A target robot carries its falling figure on a pivot that passes through one wall of an armoured tower, and this is that wall, exposed to 5.56 mm rifle fire and weather, 60 a year. With y from the tower's middle and z from the ground, it fills the space between end walls at y ±112, from the deck at z 440 to the tower's top at z 800, and the frame behind it has M10 threads at y ±57 on z 452.5 and 781.5 and at y ±99.5 on z 502 and 702. The pivot housing sits on the inner face at y 0, z 705, with a 64 mm spigot and six M6 threads on an 84 mm circle, the first of them level with the pivot, and a belt pulls it downward with 1.8 kN at 138 mm inside the wall.

This wall is armour and bearing support in one. The belt's pull tries to tip the housing with 1.8 kN x 138 mm = 248 Nm. Spread over six screws on a 42 mm radius, the most loaded one takes 2 x 248 / (6 x 0.042) = about 2 kN, which is little for an M6.

I use 6 mm wear steel of 450 HB, cut by laser and painted. Protection is to be proved by firing. The plate is a plain 224 x 360 mm rectangle with square corners, as its upright edges lie behind the end walls.

The spigot's hole is 64.5 mm. A laser holds that size without boring, and 0.25 mm a side is close enough, since the belt is tensioned after the housing is fixed. Six 6.6 mm holes surround it with 6.4 mm of steel between. Eight 11 mm holes match the frame.

The part in build123d (millimetres):

```python
"""Tower inner wall, drawn lying flat: x is the brief's y, y is its height z from the ground, and z runs outward from the inner face."""

import math
from build123d import *

CLEAR = {3: 3.4, 4: 4.5, 5: 5.5, 6: 6.6, 8: 9, 10: 11, 12: 13}
CUT_FIT = 0.5  # is added to a laser-cut hole round a spigot
BOTH = (-1, 1)
DECK_Z = 440
ARMOUR = 6
POST_W = 25
TOWER_D = 236
TOWER_TOP = 800
TOWER_FRAME_T = 25
TOWER_HALF_Y = TOWER_D / 2 - ARMOUR
TOWER_LINE_Y = TOWER_HALF_Y - POST_W / 2
HEAD_Z = TOWER_TOP - ARMOUR - TOWER_FRAME_T
TOWER_LOW = DECK_Z + TOWER_FRAME_T / 2
TOWER_HIGH = HEAD_Z + TOWER_FRAME_T / 2
TOWER_FRAME_SCREW_Y, TOWER_POST_SCREW_ZS = 57, (502, 702)
TOWER_SIDE_SCREWS = [(s * TOWER_FRAME_SCREW_Y, z) for s in BOTH for z in (TOWER_LOW, TOWER_HIGH)] + [(s * TOWER_LINE_Y, z) for s in BOTH for z in TOWER_POST_SCREW_ZS]
PIVOT_Z = 705
PIVOT_CIRCLE = 84
PIVOT_SPIGOT_D = 64


def ring_of(count, circle, start=0):
    return [(circle / 2 * math.cos(a), circle / 2 * math.sin(a)) for a in (math.radians(start + 360 * k / count) for k in range(count))]


def holes(d, places):
    with Locations(*places):
        Circle(d / 2, mode=Mode.SUBTRACT)


def make_tower_outer_wall():
    with BuildPart() as wall:
        with BuildSketch():
            with Locations((0, (DECK_Z + TOWER_TOP) / 2)):
                Rectangle(2 * TOWER_HALF_Y, TOWER_TOP - DECK_Z)
            holes(CLEAR[10], TOWER_SIDE_SCREWS)
        extrude(amount=ARMOUR)
    return wall.part


PIVOT_SCREWS = ring_of(6, PIVOT_CIRCLE)

with BuildPart() as wall:
    add(make_tower_outer_wall())
    with BuildSketch():
        with Locations((0, PIVOT_Z)):
            Circle((PIVOT_SPIGOT_D + CUT_FIT) / 2)
            with Locations(PIVOT_SCREWS):
                Circle(CLEAR[6] / 2)
    extrude(amount=ARMOUR, mode=Mode.SUBTRACT)

result = wall.part
```
